- Job: bind the steel sheets of a transformer core leg, with a steel strap on its front and one on its rear, into one tight bundle that does not rattle.
- Four bands per leg, 260 mm apart; 12 per transformer, 1200 a year.
- Datum: the leg's axis. In each quarter the bundle's outermost corners lie at 110/38, 100/60, 85/80 and 65/95 mm (sideways/forward). The strap's corner is at 30/114 mm.
- A winding tube with a bore of 121 mm radius is later lowered over the banded leg.
- Wedges between band and tube then press on its sides and, at the two end bands of a leg, also on its front and rear.
- The leg carries alternating flux: any closed metal loop round it would see 14.7 V.
- It works inside the windings, in lasting heat and 120 Hz vibration, twice the 60 Hz of the supply.

A band round a core leg is a closed loop round its flux. In steel it would be a shorted turn with 14.7 V driving it, so this one is glass tape wet with resin. It is wound taut round the leg and cured there, which keeps the tension in and needs no buckle.

The tape runs straight from corner to corner of the stepped stack and over both straps, so one band presses sheets and straps together.

Thickness is set by the winding tube. The strap corners lie furthest out, at √(30² + 114²) = 117.9 mm. With 2 mm of tape they reach 119.9 mm, which leaves 1.1 mm to the bore. At 3 mm only 0.1 mm would be left, too little to lower a coil over.

The band is 40 mm wide. Its flat runs over the straps and the leg's sides give the wedges their seats.

The part in CadQuery (millimetres):

```python
"""Core band. Resin-glass tape, drawn taut over the corners of the leg and its two straps, and cured there."""

import cadquery as cq

PACKETS = ((220, 76), (200, 120), (170, 160), (130, 190), (80, 216))  # strip width and stack
STRAP_W = 60
STRAP_T = 5
LINER_T = 1
BAND_W = 40
BAND_T = 2
CORE_STACK = PACKETS[-1][1]
CLAMP_Y = CORE_STACK / 2 + LINER_T + STRAP_T

quarter = [(width / 2, stack / 2) for width, stack in PACKETS[:-1]] + [(STRAP_W / 2, CLAMP_Y)]
half = quarter + [(-x, y) for x, y in quarter[::-1]]
points = half + [(-x, -y) for x, y in half]

eye = cq.Workplane("XY").polyline(points).close().extrude(BAND_W / 2, both=True)
result = (
    cq.Workplane("XY")
    .polyline(points)
    .close()
    .offset2D(BAND_T, "arc")
    .extrude(BAND_W / 2, both=True)
    .cut(eye)
)
```
